When a washer's gun shuts, a spindle pushes a 7 mm steel ball off this seat and lets the pump's water circulate. The seat lies in a 13 mm H7 bore in aluminium. From the bore's floor, which has a 7 mm hole in its middle, to the face of the next piece is 8 mm; that piece presses on the seat between 8.5 and 10.4 mm diameter. The ball sits on the side away from the floor. The spindle's 3 mm nose comes through from the floor's side and lifts the ball 2 mm.

Trapped hose pressure pushes the spindle on 44.8 mm², against a spring of 448 N and against the pump pressure on the ball. It should trip near 180 bar. The flow is 11 L/min of cold water, and no water may leak round the outside. We need 20,000 a year.

The hole sets the trip pressure. At 18 MPa the spring balances 448 / 18 = 24.9 mm², so the ball may take 44.8 − 24.9 = 19.9 mm². That is a 5 mm hole, reamed H7. Round the 3 mm nose it leaves 12.6 mm², and 11 L/min passes at about 15 m/s, slow enough for low-pressure circulation.

At each trip the ball opens a thin gap under full pressure, and the fast water wears the edge. So I turn the seat from stainless 303 rather than brass. The edge stays sharp, as a line for the ball.

Outside it is 12.95 mm, a sliding fit. Toward the floor it steps down to a 9 mm nose, 1.15 mm long, which carries a 9 x 1.5 O-ring. The nose stops on the floor and squeezes the ring by 23%, so the seal needs no groove in the bore. The length of 8 mm fills the space to the next piece.

The model, in CadQuery:

```python
"""Bypass seat."""

import cadquery as cq

SEAT_X = -12
CHECK_X = -4
CHECK_D = 13
SEAT_HOLE = 5
SEAT_NOSE = 1.15  # its ring seals on the floor of the bore

result = (
    cq.Workplane("XY")
    .circle(9 / 2)
    .extrude(SEAT_NOSE)
    .faces(">Z")
    .workplane()
    .circle((CHECK_D - 0.05) / 2)
    .extrude(CHECK_X - SEAT_X - SEAT_NOSE)
    .faces("<Z or >Z")
    .edges()
    .chamfer(0.3)
    .faces(">Z")
    .workplane()
    .hole(SEAT_HOLE)
)
```
